An incubator's stainless chamber, 492 x 667 mm outside with 41 mm corners, is carried at its front by a 4 mm plastic frame with a 499 x 674 mm opening, and this part joins the two from behind the plastic and forms the floor of the gasket groove between them. From the chamber's centre, M4 screws come through the plastic 268 mm to each side at heights of ±215 and ±247 mm, and 273 mm to each side at ±44 mm; they also hold the glass door's hinges and keeper, on either hand, and insulation later hides their rear ends. It takes about 275 N from the loaded chamber and 26 N of pull at the upper hinge, reaches 180 °C, must keep its heat from the steel case that starts 287 mm to each side of centre, and is needed 2,000 times a year.

Heat decides the outline. A plate wide enough for all the screws would run within 7 mm of the steel case over its whole height. I use a ring only 9 mm wide, which laps the plastic by 5.5 mm and stops 32 mm short of the case at the sides. Twelve ears, 14 mm wide, reach out to the screws, so the metal comes close to the case only there.

The ring is laser cut from 2 mm stainless 304, which welds to the chamber and stands the bake. Its opening is 0.1 mm larger than the chamber all round, close enough to weld without filling a gap. The inner part of the ring closes the back of the gasket groove.

Nobody can hold a nut behind the insulation, so each ear has a 6 mm hole for the pilot of an M4 weld nut. Both sides are cut alike, so hinges and keeper can change places.

The part in CadQuery (millimetres):

```python
"""Chamber flange."""

import cadquery as cq

PAIR = (-1, 1)
T = 1
T_PLATE = 2
ROOM_W = 490
ROOM_H = 665
ROOM_R = 40
PIVOT_X = -268
CLAMP_PITCH = 32
PIVOT_Y = [s * 231 for s in PAIR]  # from the middle of the chamber
KEEPER_X = 273
KEEPER_PITCH = 88

BRACKET_SCREWS = [(PIVOT_X, y + s * CLAMP_PITCH / 2) for y in PIVOT_Y for s in PAIR]
KEEPER_SCREWS = [(KEEPER_X, s * KEEPER_PITCH / 2) for s in PAIR]
FLANGE_SCREWS = [(-x, y) for x, y in BRACKET_SCREWS + KEEPER_SCREWS]  # they take hinges and keeper when the doors are reversed
FLANGE_NUTS = FLANGE_SCREWS + BRACKET_SCREWS + KEEPER_SCREWS


def room_outline(more):
    """The chamber's inside outline, larger by `more` all round."""
    return (
        cq.Sketch()
        .rect(ROOM_W + 2 * more, ROOM_H + 2 * more)
        .vertices()
        .fillet(ROOM_R + more)
    )


tabs = (
    cq.Workplane("XY")
    .pushPoints([(x - 10 * x / abs(x), y) for x, y in FLANGE_NUTS])
    .slot2D(20 + 14, 14)
    .extrude(T_PLATE)
)
opening = cq.Workplane("XY").placeSketch(room_outline(T + 0.1)).extrude(T_PLATE)
nut_holes = cq.Workplane("XY").pushPoints(FLANGE_NUTS).circle(6 / 2).extrude(T_PLATE)

flange = (
    cq.Workplane("XY")
    .placeSketch(room_outline(10))
    .extrude(T_PLATE)
    .union(tabs)
    .cut(opening)
    .cut(nut_holes)
)

result = flange
```
